Four guide pads keep a wafer stage's gantry a few µm off its steel rails, and each needs a body behind a porous graphite disc, 104 mm across and 5 mm thick, whose face must stand 0.5 mm proud. Measured from that running face, the pad tilts on a 16 mm ball centred at 23 mm, held by a ring of 36 mm with two M3 screws 27 mm apart, and a guide bar lies at 25 mm, with a recess 40 mm across and 6 mm deep for the ring; the granite is 57 mm below the pad's centre and a fixed stop 56 mm above it. Air at 5.5 bar comes by a 6 mm tube through an M5 fitting at the edge and must spread behind the whole disc, while the pad bears up to 1970 N; 48 bodies are needed a year.

The room decides the outside: 110 mm across leaves 2 mm to the granite and 1 mm to the stop, and 24 mm of thickness leaves 1 mm to the guide bar. The disc is glued into a recess with a rim of about 3 mm.

Air enters at a small flat on the edge. One drilled passage runs inward, and three 2 mm holes lead from it to ring grooves behind the disc, 4 mm wide and 12 mm apart. The 8 mm lands between them hold the glue.

The ball sits in the hole of a 17 mm drill and bears on the 118° cone that the drill's point leaves, on a ring about 8 mm across. So the pad can tilt to the rail without a ground socket. The hole's wall stays 0.5 mm clear of the ball.

Nearly every feature is round, so the body is turned from aluminium bar, and flat, port and small holes follow on the mill. It is anodised, and the pad is lapped after the disc is bonded in.

CAD program (FreeCAD, mm):

```python
"""Large pad body. It lies on its running face, z = 0; in the stage it stands on edge."""

import FreeCAD as App
import Part
from FreeCAD import Vector
import math

FRONT = Vector(0, -1, 0)
UP = Vector(0, 0, 1)
DOWN = Vector(0, 0, -1)
BOND = 0.1  # the recess is so much wider than the disc, for the glue
LARGE_PAD, PAD_PORT_Z = 110, 11  # on a film of 0.005 it bears 2050 N
PAD_T = 24
CARBON_T, CARBON_PROUD, CARBON_RIM = 5, 0.5, 3
PLENUM_W, PLENUM_T, PLENUM_PITCH = 4, 1, 12  # ring grooves behind a porous face
BALL_D = 16
BALL_SUNK = 1
SEAT_D = 17  # the ball stands clear of this hole's wall, and bears on a ring in its 118 degree cone
RETAINER_T = 4
RETAINER_SCREW_D, RETAINER_SCREW_LENGTH, RETAINER_SCREW_SPAN = 3, 10, 27
PITCH = {3: 0.5, 5: 0.8}
POINT, LEAD_IN = 0.5 / math.tan(math.radians(59)), 1  # a 118 degree drill's point, in diameters; chamfer of turned ends
SEAT_DEPTH = BALL_SUNK + math.hypot(BALL_D / 2, POINT * BALL_D) - POINT * SEAT_D  # of a ball seat's wall


def bore(point, way, d, depth):
    return Part.makeCylinder(d / 2, depth, point, way)


def drill(point, way, d, depth):
    """A blind hole that ends in the drill's point."""
    tip = Part.makeCone(d / 2, 0, POINT * d, point + way * depth, way)
    return bore(point, way, d, depth).fuse(tip)


def core(d):
    """The tapping drill."""
    return math.ceil(round(10 * (d - PITCH[d]), 3)) / 10


def run_on(d, depth):
    return depth + math.ceil(2 * PITCH[d])


def tap(point, way, d, depth, drilled=None):
    """A blind thread, with the core drill run on past it."""
    thread = bore(point, way, d, depth)
    return thread.fuse(drill(point, way, core(d), drilled or run_on(d, depth)))


d = LARGE_PAD
plenum_radii = range(d // 2 - PLENUM_PITCH, PLENUM_PITCH, -PLENUM_PITCH)
port_y = d / 2 - 1

pad = Part.makeCylinder(d / 2, PAD_T - CARBON_PROUD, Vector(0, 0, CARBON_PROUD))
pad = pad.makeChamfer(LEAD_IN, [e for e in pad.Edges if e.CenterOfMass.z > PAD_T - 0.01])
pad = pad.cut(bore(Vector(0, 0, CARBON_T), DOWN, d - 2 * CARBON_RIM + BOND, CARBON_T))

for r in plenum_radii:
    base = Vector(0, 0, CARBON_T - PLENUM_T)
    outer = Part.makeCylinder(r + PLENUM_W / 2, 2 * PLENUM_T, base)
    inner = Part.makeCylinder(r - PLENUM_W / 2, 2 * PLENUM_T, base)
    pad = pad.cut(outer.cut(inner))

pad = pad.cut(drill(Vector(0, 0, PAD_T), DOWN, SEAT_D, SEAT_DEPTH))

# flat for the fitting
pad = pad.cut(Part.makeBox(d, d - port_y, PAD_T, Vector(-d / 2, port_y, 0)))

# The thread for a push-in fitting, M5, and the passage behind it
pad = pad.cut(tap(Vector(0, port_y, PAD_PORT_Z), FRONT, 5, 6, d / 2 - min(plenum_radii) + 1))
for r in plenum_radii:
    pad = pad.cut(bore(Vector(0, r, CARBON_T), UP, 2, PAD_PORT_Z - CARBON_T))

thread_depth = math.ceil(RETAINER_SCREW_LENGTH - RETAINER_T + 1.5 * PITCH[RETAINER_SCREW_D])
for x in (-RETAINER_SCREW_SPAN / 2, RETAINER_SCREW_SPAN / 2):
    pad = pad.cut(tap(Vector(x, 0, PAD_T), DOWN, RETAINER_SCREW_D, thread_depth))

result = pad.removeSplitter()
Part.show(result)
```
